Where the lead leaves a hobby servo's case it needs protection from the edge and some hold against tugs. Sizes in mm from the lead's axis. The case wall is 1.3 thick. The opening in it is 5.6 wide at the axis and 2.8 high, its sides leaning in by 3° above and below; the case divides along the axis, so the grommet can be laid in before the second half closes. The lead is a flat ribbon of three PVC cores, each 1.3 thick, 1.35 apart. Inside, a circuit board lies 2.0 below the axis. Outside, the case is 41.3 long and must still go into a 42 opening, so no more than 0.7 may stand out. Dry use, -10 to 50 °C. One per servo, 200,000 servos a year.

A neck with a flange at each end fills the opening and is trapped when the case closes, so it needs no glue. The neck copies the opening's tapered sides and is 1.35 mm long, 0.05 mm more than the wall.

The flanges are 7.4 x 3.6 mm. The outer one stands out only 0.6 mm, with a rounded edge, so the servo still goes into its frame. The inner one can be stronger, 0.9 mm, and passes 0.2 mm above the board.

The slot for the ribbon is 1.1 mm high against cores of 1.3 mm, a squeeze of 15 %. Soft TPE gives that squeeze without cutting into the PVC. The hold is friction only, so a hard pull will slide the lead; how much it takes must be tested.

The mould parts through the lead's axis, and a side core forms the slot.

The part in build123d (millimetres):

```python
"""Grommet."""

import functools
from build123d import *

SHUT_OFF = 3.0
WALL = 1.3
INNER_R = 0.4
NOTCH_W, NOTCH_H = 5.6, 2.8                         # for the grommet, half on each side of the lower seam
CORE_PITCH = 1.35
GROMMET_W, GROMMET_H = 7.4, 3.6                     # its flanges; low and thin, so that the servo tilts into a 42 x 21 opening
GROMMET_IN_T, GROMMET_OUT_T = 0.9, 0.6
GROMMET_SLOT = 1.1                                  # squeezes the cores by 15 % to take a pull


def grommet_neck(x, length):
    """The grommet's neck, along +x from x and about z = 0."""
    with BuildPart() as neck:
        with BuildSketch(Plane.YZ.offset(x)):
            Trapezoid(NOTCH_W, NOTCH_H / 2, 90 - SHUT_OFF, align=(Align.CENTER, Align.MIN))
            mirror(about=Plane.XZ)
        extrude(amount=length)
    return neck.part


@functools.cache
def make_grommet():
    """Its origin lies on the lead's axis, in the case's outer face."""
    neck = WALL + 0.05
    with BuildPart() as grommet:
        add(grommet_neck(0, neck))
        for x, t in ((0, -GROMMET_OUT_T), (neck, GROMMET_IN_T)):
            with BuildSketch(Plane.YZ.offset(x)):
                RectangleRounded(GROMMET_W, GROMMET_H, GROMMET_IN_T)
            extrude(amount=t)
        fillet(grommet.faces().sort_by(Axis.X)[0].edges(), INNER_R)
        with BuildSketch(Plane.YZ):
            SlotCenterToCenter(2 * CORE_PITCH, GROMMET_SLOT)
        extrude(amount=NOTCH_W, both=True, mode=Mode.SUBTRACT)
    return grommet.part


result = make_grommet()
```
